This is the gear that changes speed in a three-speed toy gearbox. It is fixed to a 2 mm steel shaft, knurled to 2.05 mm under the gear, that slides 5.3 mm either way from the middle.

All neighbours have module 0.5 and 20 degree teeth, on parallel axes:
- three 28-tooth speed wheels, 11.125 mm away, each 1.8 mm wide, at 5.7 mm pitch; the middle one is centred on the shaft's middle position
- a long 9-tooth pinion with a profile shift of 0.25, 6.5 mm away, always in mesh
- a 28-tooth gear 12.43 mm away, tip radius 7.5 mm, which must not be touched

It may never engage two speed wheels at once. Pupils shift by hand with the motor off, so teeth will often meet end to end. Tooth load reaches 22 N in an overload. We make 5,000 cars a year, with one in each.

Sixteen teeth with a profile shift of 0.25 suit both centre distances. The tips then reach 4.63 mm and clear the third gear by 0.3 mm. The gear only passes drive from wheel to pinion, so its tooth count does not alter the ratio, and its seat has little torque to carry.

The width is the main choice. The speed wheels leave gaps of 3.9 mm, so at 3.8 mm the gear lets go of one before it touches the next, and it still covers the full 1.8 mm of each wheel at all three stops.

Both ends of the teeth are bevelled, 0.3 mm at the tips. The bevel runs round the gear and leaves the ends of the flanks square, so it cannot turn teeth that meet end to end. The pupil then rolls the car a little, 5 mm at most, until they slide into mesh.

It is moulded in acetal, which is stiff and keeps its size. The 1.95 mm bore is pressed over the knurl, which keeps it from creeping along the shaft. One face has a recess 5.6 mm across and 0.5 mm deep.

The part in FreeCAD (millimetres):

```python
"""Sliding gear. Narrower than the gap between two speed wheels; the tips of the teeth are bevelled at both ends.

One end face lies on z = 0. The gear's middle, z = 1.9, is centred on the middle speed wheel in the shaft's middle position.
"""

import FreeCAD as App
import Part
from FreeCAD import Vector
from math import acos, asin, cos, degrees, pi, radians, sin, sqrt, tan

PRESS_BORE = 1.95  # pressed over the shaft's knurl
BORE_LEAD, BORE_FLARE = 0.3, 0.18  # depth and width of the lead-in at a bore's mouth
MODULE, PRESSURE_ANGLE = 0.5, 20
THINNING, ROOT_FILLET = 0.04, 0.15  # of each tooth
PROFILE_SHIFT, UNSHIFTED_TEETH = 0.25, 17  # in modules, on gears of fewer teeth than this
SLIDING_TEETH = 16
SLIDING_FACE, TOOTH_LEAD = 3.8, 0.3
RECESS_D, RECESS_DEPTH = 5.6, 0.5  # in the face at z = SLIDING_FACE


def mesh_radius(teeth):
    """The pitch radius with the profile shift: the teeth reach one module beyond it."""
    return MODULE * (teeth / 2 + (PROFILE_SHIFT if teeth < UNSHIFTED_TEETH else 0))


def toward(point, distance, angle):
    return point + Vector(distance * cos(radians(angle)), distance * sin(radians(angle)), 0)


def gear_outline(teeth, turn=0, thinning=THINNING):
    """Involute teeth, radial below the base circle and rounded at the root; a tooth's middle lies at the angle turn."""
    pitch_r = MODULE * teeth / 2
    base_r = pitch_r * cos(radians(PRESSURE_ANGLE))
    tip_r, root_r = mesh_radius(teeth) + MODULE, mesh_radius(teeth) - 1.25 * MODULE
    start_r = max(base_r, root_r)
    thickness = pi * MODULE / 2 + 2 * (mesh_radius(teeth) - pitch_r) * tan(radians(PRESSURE_ANGLE)) - thinning

    def half_angle(r):
        roll, at_pitch = acos(min(base_r / r, 1)), radians(PRESSURE_ANGLE)
        return degrees(thickness / (2 * pitch_r) + tan(at_pitch) - at_pitch - tan(roll) + roll)

    # the root fillets touch the radial part of the flank and the root circle
    fillet_r = root_r + ROOT_FILLET
    fillet_angle = degrees(asin(ROOT_FILLET / fillet_r))
    touch_r = sqrt(fillet_r**2 - ROOT_FILLET**2)
    foot = half_angle(start_r)
    pitch_angle = 360 / teeth

    edges = []
    for i in range(teeth):
        middle = turn + i * pitch_angle

        def polar(r, angle):
            return toward(Vector(), r, middle + angle)

        def flank(r, side):
            return polar(r, side * half_angle(r))

        def root_fillet(side):
            centre = polar(fillet_r, side * (foot + fillet_angle))
            return (
                polar(root_r, side * (foot + fillet_angle)),
                toward(centre, ROOT_FILLET, middle + side * (foot + fillet_angle / 2 - 135)),
                polar(touch_r, side * foot),
            )

        middle_r = (start_r + tip_r) / 2
        edges += [
            Part.Arc(*root_fillet(-1)).toShape(),
            Part.LineSegment(polar(touch_r, -foot), flank(start_r, -1)).toShape(),
            Part.Arc(flank(start_r, -1), flank(middle_r, -1), flank(tip_r, -1)).toShape(),
            Part.Arc(flank(tip_r, -1), polar(tip_r, 0), flank(tip_r, 1)).toShape(),
            Part.Arc(flank(tip_r, 1), flank(middle_r, 1), flank(start_r, 1)).toShape(),
            Part.LineSegment(flank(start_r, 1), polar(touch_r, foot)).toShape(),
            Part.Arc(*reversed(root_fillet(1))).toShape(),
            Part.Arc(
                polar(root_r, foot + fillet_angle),
                polar(root_r, pitch_angle / 2),
                polar(root_r, pitch_angle - foot - fillet_angle),
            ).toShape(),
        ]
    return Part.Face(Part.Wire(edges))


def bore(d, z0, z1):
    """A through bore along Z with a lead-in at both mouths, to be subtracted."""
    r = d / 2
    lower = Part.makeCone(r + BORE_FLARE, r, BORE_LEAD, Vector(0, 0, z0))
    middle = Part.makeCylinder(r, z1 - z0 - 2 * BORE_LEAD, Vector(0, 0, z0 + BORE_LEAD))
    upper = Part.makeCone(r, r + BORE_FLARE, BORE_LEAD, Vector(0, 0, z1 - BORE_LEAD))
    return lower.multiFuse([middle, upper])


root = mesh_radius(SLIDING_TEETH) - MODULE
gear = gear_outline(SLIDING_TEETH).extrude(Vector(0, 0, SLIDING_FACE))

# a blank with coned ends bevels the teeth; its seam is turned into a gap between two teeth
blank_r, cone_h = root + 4 * MODULE, 2 * TOOTH_LEAD
blank = Part.makeCone(root, blank_r, cone_h).multiFuse([
    Part.makeCylinder(blank_r, SLIDING_FACE - 2 * cone_h, Vector(0, 0, cone_h)),
    Part.makeCone(blank_r, root, cone_h, Vector(0, 0, SLIDING_FACE - cone_h)),
])
blank.rotate(Vector(0, 0, 0), Vector(0, 0, 1), 180 / SLIDING_TEETH)
gear = gear.common(blank)

gear = gear.cut(Part.makeCylinder(RECESS_D / 2, RECESS_DEPTH, Vector(0, 0, SLIDING_FACE - RECESS_DEPTH)))
gear = gear.cut(bore(PRESS_BORE, 0, SLIDING_FACE - RECESS_DEPTH))

result = gear
Part.show(result)
```
